Cables that run the length of our warehouse robot must cross above each wheel motor without touching it. Design the support for them. Each robot has one on the left and one on the right, so 4,000 a year.

Datum: the front post on either side. It and a second post 222 mm behind it have M5 threads in their tops, which are level. The cables run from 12 mm ahead of the front post to 196 mm behind the rear one, on a line 14 mm outboard of the posts. They weigh under 1 kg.

On the left, cables leave inboard between 20 mm ahead of the datum and 110 behind it. On the right they leave inboard between 110 and 290 behind.

A swinging arm passes 55 mm outboard of the posts, and its screw heads 47 mm. At full swing the heads rise 3 mm above the posts' tops. There is 25 mm of room inboard and 45 mm upward.

One part can serve both sides if it carries both sets of holes and both exits. I do that: four 5.5 mm holes, 14 mm either side of the centreline, of which each side uses two.

It is an open trough, laser cut and bent from 1.5 mm steel and zinc plated. It is 430 mm long and 62.5 mm wide inside, with walls 18 mm high, and the cables are laid in from above.

One wall is cut away for the left exit and the other for the right. Each cut also takes the floor's edge, so the cables don't cross a bend. They do cross a cut edge, which if bare can chafe them through as the robot shakes: both cuts are deburred, and covered with edging strip for 1.5 mm sheet, so that a duct still fits either side. The long exit passes over the rear post, where the 196 mm overhang begins, but the opposite wall is whole there. Under 1 kg of cable puts less than 1 Nm on that section.

The outer wall stays about 8 mm clear of the swinging arm's face. Where it is cut away for the other side's exit, cable ties round the trough hold the cables down.

Straight on the posts, the duct would come too close to the arm's screw heads: at full swing they'd pass the left duct's outer wall with only 0.25 mm to spare, which play and bending tolerance can use up. So the duct stands on 5 mm spacers on its posts, which lift it 2 mm clear above the heads. It then takes 23 of the 45 mm upward. M5 x 16 screws reach 9.5 mm into the posts.

The exits' edges lie 13 mm from the posts' middles. The spacers are 10 mm across, which leaves 8 mm for the edging strip to grip the floor, so it must be no deeper than that.

The spacers, the edging strip and the cable ties are bought, and the model leaves them off.

The model, in build123d:

```python
"""Cable duct.

The origin is the middle of the floor's underside; y points forward and x to the robot's right.
The front post, the brief's datum, lies at y = 203, with x = 14 in the left duct and x = -14 in the right one.
The places below are in the robot's own coordinates, x rearward and y outward from its middle; SPRING_AT is the front post.
The duct stands on spacers 5 high and 10 across. Both exits are deburred and covered with edging strip, at most 8 deep.
"""

import math
from collections import namedtuple
from build123d import *

SPRING_AT = (-100, 230)
DUCT_X, DUCT_Y, DUCT_W, DUCT_H, DUCT_T, DUCT_POST_X = (-112, 318), 244, 64, 18, 1.5, 122
LEFT_EXIT, RIGHT_EXIT = (-120, 10), (10, 190)  # from and to, along the robot: where each side's duct is open inboard
DOWN = (0, 0, -1)
PITCH = {3: 0.5, 4: 0.7, 5: 0.8, 6: 1, 8: 1.25, 10: 1.5, 12: 1, 19: 1, 22: 1}


def grid_of(dx, dy, about=(0, 0)):
    return sorted({(about[0] + i * dx / 2, about[1] + j * dy / 2) for i in (-1, 1) for j in (-1, 1)})


def at_z(points, z):
    return [(x, y, z) for x, y in points]


def side_plane(y):
    """Sketch plane with x across and z up; it extrudes toward -y."""
    return Plane.XZ.offset(-y)


def block(x, y, z):
    return Solid.make_box(abs(x[1] - x[0]), abs(y[1] - y[0]), abs(z[1] - z[0]), Plane((min(x), min(y), min(z))))


def polygon(points, plane=Plane.XY):
    twice_area = sum(a[0] * b[1] - a[1] * b[0] for a, b in zip(points, [*points[1:], points[0]]))
    return Face(Wire.make_polygon([plane.from_local_coords(p) for p in (points if twice_area > 0 else points[::-1])]))


def spun(profile):
    """A solid of revolution about z from (radius, z) corners."""
    return Solid.revolve(polygon(profile, Plane.XZ), 360, Axis.Z)


Holes = namedtuple("Holes", "name points along d depth kind blind sink counter", defaults=("drill", False, 0, None))


def drilled_d(holes):
    return round(holes.d - PITCH[holes.d] + 0.01, 1) if holes.kind == "tap" else math.floor(2 * holes.d - 0.5) / 2 if holes.kind == "ream" else holes.d


def drilled_depth(holes):
    return holes.depth + (3 * PITCH[holes.d] if holes.kind == "tap" else 3) * holes.blind


def cut_holes(table):
    tools = []
    for holes in table:
        r, deep = holes.d / 2, drilled_depth(holes)
        if holes.counter:
            profile = [(0, -2), (holes.counter[0] / 2, -2), (holes.counter[0] / 2, holes.counter[1]), (r, holes.counter[1])]
        elif holes.sink:
            profile = [(0, -0.2), (holes.sink / 2 + 0.2, -0.2), (r, holes.sink / 2 - r)]
        else:
            profile = [(0, -0.2), (r, -0.2)]
        profile.append((r, holes.depth))
        if deep > holes.depth:
            r = drilled_d(holes) / 2
            profile += [(r, holes.depth), (r, deep)]
        tool = spun([*profile, (0, deep + (0.6 * r if holes.blind else 0))])
        tools += [tool.moved(Location(Plane(p, z_dir=holes.along))) for p in holes.points]
    add(tools, mode=Mode.SUBTRACT)


def folded(path, t, width):
    """A strip along y, bent through the (x, z) corners of its middle line, with an inner radius of t."""
    ways = [(Vector(b) - Vector(a)).normalized() for a, b in zip(path, path[1:])]
    turns = list(zip([ways[0], *ways], [*ways, ways[-1]]))
    corners = [(Vector(p) + Vector(-(u + v).Y, (u + v).X) * (side * t / 2 / (1 + u.dot(v))), side * u.cross(v).Z) for side in (1, -1) for p, (u, v) in list(zip(path, turns))[::side]]
    section = polygon([(p.X, p.Y) for p, _ in corners])
    for p, turn in corners:
        if abs(turn) > 0.1:
            section = section.fillet_2d(t if turn > 0 else 2 * t, [section.vertices().sort_by_distance(p)[0]])
    return Solid.extrude(side_plane(width / 2) * section, (0, -width, 0))


Strip = namedtuple("Strip", "path t width holes notches", defaults=((),))


def trough(half, height, t):
    return [(-half, height), (-half, t / 2), (half, t / 2), (half, height)]


DUCT_MIDDLE = sum(DUCT_X) / 2
DUCT_HOLES = [p for x in (SPRING_AT[0], DUCT_POST_X) for p in grid_of(2 * (DUCT_Y - SPRING_AT[1]), 0, (0, DUCT_MIDDLE - x))]  # for the left and the right side
DUCT_EXITS = [(DUCT_W / 2 - 5, DUCT_MIDDLE - LEFT_EXIT[1], DUCT_W, DUCT_MIDDLE - LEFT_EXIT[0]), (-DUCT_W, DUCT_MIDDLE - RIGHT_EXIT[1], 5 - DUCT_W / 2, DUCT_MIDDLE - RIGHT_EXIT[0])]
CABLE_DUCT = Strip(trough(DUCT_W / 2, DUCT_H, DUCT_T), DUCT_T, DUCT_X[1] - DUCT_X[0], [Holes("screws", at_z(DUCT_HOLES, DUCT_T), DOWN, 5.5, DUCT_T)], DUCT_EXITS)
strip = CABLE_DUCT

with BuildPart() as part:
    add(folded(strip.path, strip.t, strip.width))
    for x0, y0, x1, y1 in strip.notches:
        add(block((x0, x1), (y0, y1), (0, max(z for _, z in strip.path))), mode=Mode.SUBTRACT)
    cut_holes(strip.holes)

result = part.part
```
